- Holds an air sander under a robot's force sensor. Renters change sanders often, and the sensor must not be disturbed when they do.
- Datum: the sensor's lower face and its centre; x and y run along the sander plate's sides.
- Above: the sensor, Ø77, with four M5 threads 8.6 mm deep on a 42 mm circle, lying on the x and y axes. It has a central recess Ø20 × 2.5 mm, and a radial slot for a 3 mm dowel on that circle at −45°, seen from above. On its side, at −150°, a boss 20 mm wide reaches 41.5 mm from the centre; it begins 8.5 mm above the lower face.
- Below: the sander's own plate, 80 mm square, with four M5 threads on a 66 mm square and a central spigot Ø20 × 2 mm.
- Load: 150 N of pressing, up to 37.5 mm off centre.
- Vibration from a 10,000 rpm sander, and wood dust.
- 500 pieces a year.

The sander has to come off from outside while the sensor's screws stay tight, so the two sets of screws work from opposite sides. The plate is milled from a 6061 block in two set-ups, tumbled and anodised.

The lower part is 80 mm square and 10 mm thick, matching the sander's plate. Its corner screws go in from above. Their heads begin 42.4 mm from the centre and the sensor's round case ends at 38.5 mm, so a key passes it. The corner of the sensor's boss comes within 4.1 mm of one screw's axis: a 4 mm key passes it by 1.8 mm, but that screw has to be tilted slightly to bring its 8.5 mm head past. A Ø64 neck, 11 mm high, lifts the sensor above the heads.

The sensor's screws enter from below in counterbores 8 mm deep. Of 21 mm total height, 13 mm remains under the heads, so an M5 × 20 screw reaches 7 mm into the sensor. With the sander fitted, these heads are covered.

A 2 mm spigot centres the plate in the sensor, and a dowel sets its angle. A Ø20 recess underneath centres each sander.

The part in CadQuery (millimetres):

```python
"""Tool plate. The upper square plate, with the round neck that bears on the force sensor from below.

The origin lies on the sensor's axis, 80 mm above its lower face, which is at z = -80. Z points up.
"""

import math
import cadquery as cq

EDGE = 0.3
SLIP = 0.04
DOWEL_D = 3
DOWEL_IN = 4.5
SENSOR_TO = -80
SENSOR_TOOL_PCD = 42
SENSOR_PILOT = 20
NECK_D = 64
SQUARE_W = 80
SQUARE_FROM = -91
SQUARE_SEAM = -101
SQUARE_PITCH = 66
SQUARE_CORNER = 1.5
SANDER_TURN = 45
CLEARANCE = {2: 2.4, 2.5: 2.9, 3: 3.4, 4: 4.5, 5: 5.5, 6: 6.6, 8: 9, 10: 11}
COUNTERBORE = {2.5: 5, 3: 6, 4: 7.5, 5: 9, 6: 11, 8: 14, 10: 18}
DRILL_POINT = 140


def reamed(d, depth):
    """What one blind reamed hole takes out of the metal, from a little above its mouth, with +Z out of the metal."""
    over = 0.1
    drill_r = (d - 0.2) / 2
    drill_depth = depth + 0.6  # The full diameter of the drill reaches this deep.
    point = drill_r / math.tan(math.radians(DRILL_POINT / 2))
    return (
        cq.Workplane("XZ")
        .polyline([
            (0, over),
            (d / 2, over),
            (d / 2, -depth),
            (drill_r, -depth),
            (drill_r, -drill_depth),
            (0, -drill_depth - point),
        ])
        .close()
        .revolve(360, (0, 0), (0, 1))
    )


plate = (
    cq.Workplane("XY", origin=(0, 0, SQUARE_SEAM))
    .rect(SQUARE_W, SQUARE_W)
    .extrude(SQUARE_FROM - SQUARE_SEAM)
    .edges("|Z")
    .fillet(SQUARE_CORNER)
)
for d, top in ((NECK_D, SENSOR_TO), (SENSOR_PILOT - SLIP, SENSOR_TO + 2)):
    plate = plate.union(cq.Workplane("XY", origin=(0, 0, SQUARE_FROM)).circle(d / 2).extrude(top - SQUARE_FROM))
plate = plate.faces(">Z").edges().chamfer(EDGE)

# sensor screws
plate = (
    plate.faces("<Z")
    .workplane(origin=(0, 0, SQUARE_SEAM))
    .polarArray(SENSOR_TOOL_PCD / 2, 0, 360, 4)
    .cboreHole(CLEARANCE[5], COUNTERBORE[5], 8)
)

# corner screws
plate = (
    plate.faces("<Z")
    .workplane(origin=(0, 0, SQUARE_SEAM))
    .rarray(SQUARE_PITCH, SQUARE_PITCH, 2, 2)
    .hole(CLEARANCE[5])
)

# pilot
plate = plate.cut(reamed(SENSOR_PILOT, 4).rotate((0, 0, 0), (1, 0, 0), 180).translate((0, 0, SQUARE_SEAM)))

# sensor dowel
plate = plate.cut(
    reamed(DOWEL_D, DOWEL_IN)
    .translate((SENSOR_TOOL_PCD / 2, 0, SENSOR_TO))
    .rotate((0, 0, 0), (0, 0, 1), -SANDER_TURN)
)

result = plate
```
